A demolition robot's tool holder hangs on two removable pins that pass through a pair of lugs. Each pin hole needs more bearing length than the lug gives, and a face for the pin's head or its linch pin.

- Datum: the lug's outer face, on the pin's axis.
- Lug: 12 mm thick, rounded to a 29 mm radius at one hole and 31 mm at the other.
- Pin: nominally 25 mm, with a head 34 mm across.
- The seat for the head or linch pin must lie 13 mm outside the lug.
- Load: about 20 kN across a pin, shared by two lugs, with breaker blows.
- Pins are pulled and refitted on site, in grit.
- 600 a year.

With 10 kN on each side, the 12 mm lug alone would press on the pin with 10,000 / (25 × 12) = 33 MPa. A collar 13 mm long, less a 0.8 mm chamfer at each end of its hole, brings the bearing length to 23.4 mm and about halves that, to 17 MPa. It also forms the seat at the distance asked for.

I turn it from S355 tube and weld it to the lug, with the hole in both bored to 24.5 mm. The hole is then reamed to 25 mm through lug and collar together, because a step between them would catch the pin each time a tool is changed.

The outside is 48 mm. A collar of 56 mm would just stay within the lug's smaller rounded end, but would leave a ledge only 1 mm wide there, too narrow for the 4 mm fillet weld that holds the collar. At 48 mm the ledge is 5 mm wide, the weld about 151 mm long and well away from the bore, and the flat face, 46 mm across, still wider than the pin's head. The rims are chamfered 0.8 mm, which guides the pin in and takes off the sharp edge.

CAD program (CadQuery, mm):

```python
"""Holder collar, centred on the origin with the pin along z; the lug's outer face is at z = -6.5. The hole is drawn as reamed after welding."""

import cadquery as cq

SMALL_PIN = 25
BOSS_EDGE = 0.8
FORK = 53  # half the width over every fork of the arm
QUICK_GRIP = 132


def boss(outside, bore, length):
    return (
        cq.Workplane("XY")
        .circle(outside / 2)
        .circle(bore / 2)
        .extrude(length / 2, both=True)
        .faces("|Z")
        .edges()
        .chamfer(BOSS_EDGE)
    )


def make_holder_collar():
    return boss(48, SMALL_PIN, QUICK_GRIP / 2 - FORK)  # leaves a ledge of 5 for the weld on the lug's smaller end


result = make_holder_collar()
```
